Inside a spray nozzle's anti-drip valve, a rubber diaphragm 1 mm thick closes a flat ring seat, 8 mm outside and 3.8 mm inside. This part passes a coil spring's force of about 6 N to the diaphragm and backs off when the pump lifts it. The spring is 8 mm outside, of 0.7 mm wire, and 11 mm long when shut. It stands against the end of a cap whose bore is 8.8 to 9.2 mm. The lift must end at 1.5 mm, so that the spring and diaphragm aren't overstrained. At the full 5 bar the diaphragm can push with up to 88 N. 7,200 are needed a year.

A head and a stem share the work. The head is 8.6 mm across and 3 mm thick, so it backs nearly the whole seat and still slides in the cap. Its rim is rounded by 0.3 mm to spare the rubber.

The stem is 6.2 mm, which centres the spring's 6.6 mm inside with 0.2 mm to spare all round. It ends 12.5 mm from the diaphragm. The cap's end is at 14 mm, so the stem itself stops the lift at 1.5 mm. Even 88 N is only about 4 MPa in the stem.

Acetal slides well and barely swells in water. Turning 7,200 of these would cost more than moulding them. A 3 mm core runs up from the head and leaves walls of 1.6 mm, so the stem doesn't sink or warp. The mould parts at the spring's seat.

CAD program (CadQuery, mm):

```python
"""Valve plunger. Its flat head presses the diaphragm on the whole seat; its stem centres the spring and ends the lift."""

import cadquery as cq

DRAFT = 1
SPRING_L = 11
VALVE_HEAD_D, VALVE_HEAD_T, VALVE_STEM_D, VALVE_STEM_WALL, VALVE_LIFT = 8.6, 3, 6.2, 1.6, 1.5  # of the plunger
VALVE_STEM_END = VALVE_HEAD_T + SPRING_L - VALVE_LIFT

head = (
    cq.Workplane("YX", origin=(0, 0, VALVE_HEAD_T))
    .circle(VALVE_HEAD_D / 2)
    .extrude(VALVE_HEAD_T, taper=DRAFT)
    .faces("<Z")
    .edges()
    .fillet(0.3)
)
stem = (
    cq.Workplane("XY", origin=(0, 0, VALVE_HEAD_T))
    .circle(VALVE_STEM_D / 2)
    .extrude(VALVE_STEM_END - VALVE_HEAD_T, taper=0.6)
)
bore = (
    cq.Workplane("XY")
    .circle(VALVE_STEM_D / 2 - VALVE_STEM_WALL)
    .extrude(VALVE_STEM_END - VALVE_STEM_WALL, taper=0.6)
)
plunger = head.union(stem).cut(bore)

result = plunger
```
